- Closes a children's wardrobe and shows natural wood above painted boards.
- Datum: x from the middle, y back from the front edges of the two uprights.
- The uprights are 16 thick, centred on x ±399, and end at y 488. At each, cam bolts with 11 mm of thread for a 5 mm hole stand at y 69 and 421; 8 mm dowels at y 101 and 389 enter 10.
- Strips 3 thick will cover the front and both ends, giving a finished outline of x ±425 and y -12.
- Two door stops hang below, each on two screws, at x ±30 and ±50, y 24.3, entering 12.5.
- Two wall straps are screwed on from above at x ±300, y 440, with 4.2 mm screws entering 12.8. Either may take 58 N level.
- Heated room, with dry winters and damp summers. One per wardrobe, 4,000 a year.

Solid beech would look right, but it moves about 0.3 % for each 1 % of moisture. Over the 352 mm between bolts, a 4 % swing is some 4 mm, which the fixed joints can't follow. Beech-faced plywood stays put, so I use an 18 mm sheet, sawn to 844 x 497 to leave 3 mm for the strips on three edges. The rear edge ends flush with the uprights.

All holes are bored from below in one set-up. The bolt holes are 12 deep, the dowel holes 11 and the stop pilots 13, so at least 5 mm of board is left and the upper face stays whole there. Only the two 3 mm strap pilots go right through, because those screws enter from above and the buyer then needs no measuring. The board is varnished to show the beech.

CAD program (CadQuery, mm):

```python
"""Top, drawn upside down: the bored underside is z = 0 and faces +Z."""

from math import radians, tan
import cadquery as cq

WIDTH = 850
DEPTH = 500
BOARD = 16
TOP_T = 18  # beech-faced plywood
LIP_T = 3
OVERHANG_END, OVERHANG_FRONT = 18, 12
HALF = WIDTH / 2 - OVERHANG_END - BOARD  # half the inside width
SIDE_W = DEPTH - OVERHANG_FRONT
STOP_X = 40
STOP_W = 16
STOP_H = 16
STOP_PITCH = 20
STOP_DRAFT = 1
STOP_Y = BOARD + STOP_W / 2 + STOP_H * tan(radians(STOP_DRAFT))
RAIL_Y = 245
STRAP_X = 300
STRAP_Y = 440
SYSTEM = 32
CAM_YS = [RAIL_Y - 5.5 * SYSTEM, RAIL_Y + 5.5 * SYSTEM]
DOWEL_YS = [CAM_YS[0] + SYSTEM, CAM_YS[1] - SYSTEM]
BOLT_IN = 11
DOWEL_D = 8
DOWEL_IN = 10
BOLT_HOLE = (5, BOLT_IN + 1)
DOWEL_HOLE = (DOWEL_D, DOWEL_IN + 1)
PILOT = (2.5, 13)
STRAP_PILOT = (3, TOP_T + 0.5)
HANDS = (-1, 1)  # left, right
TOP_HOLES = [
    ("dowel holes", DOWEL_HOLE, [(k * (HALF + BOARD / 2), y) for k in HANDS for y in DOWEL_YS]),
    ("bolt holes", BOLT_HOLE, [(k * (HALF + BOARD / 2), y) for k in HANDS for y in CAM_YS]),
    ("pilots for the stops", PILOT, [(k * STOP_X + j * STOP_PITCH / 2, STOP_Y) for k in HANDS for j in HANDS]),
    ("pilots for the straps", STRAP_PILOT, [(k * STRAP_X, STRAP_Y) for k in HANDS])]

top = cq.Workplane("XY", origin=(0, LIP_T - OVERHANG_FRONT, -TOP_T)).box(
    WIDTH - 2 * LIP_T, SIDE_W + OVERHANG_FRONT - LIP_T, TOP_T, centered=(True, False, False)
)
for _, (d, depth), places in TOP_HOLES:
    top = top.faces(">Z").workplane(origin=(0, 0, 0)).pushPoints(places).hole(d, depth)

result = top
```
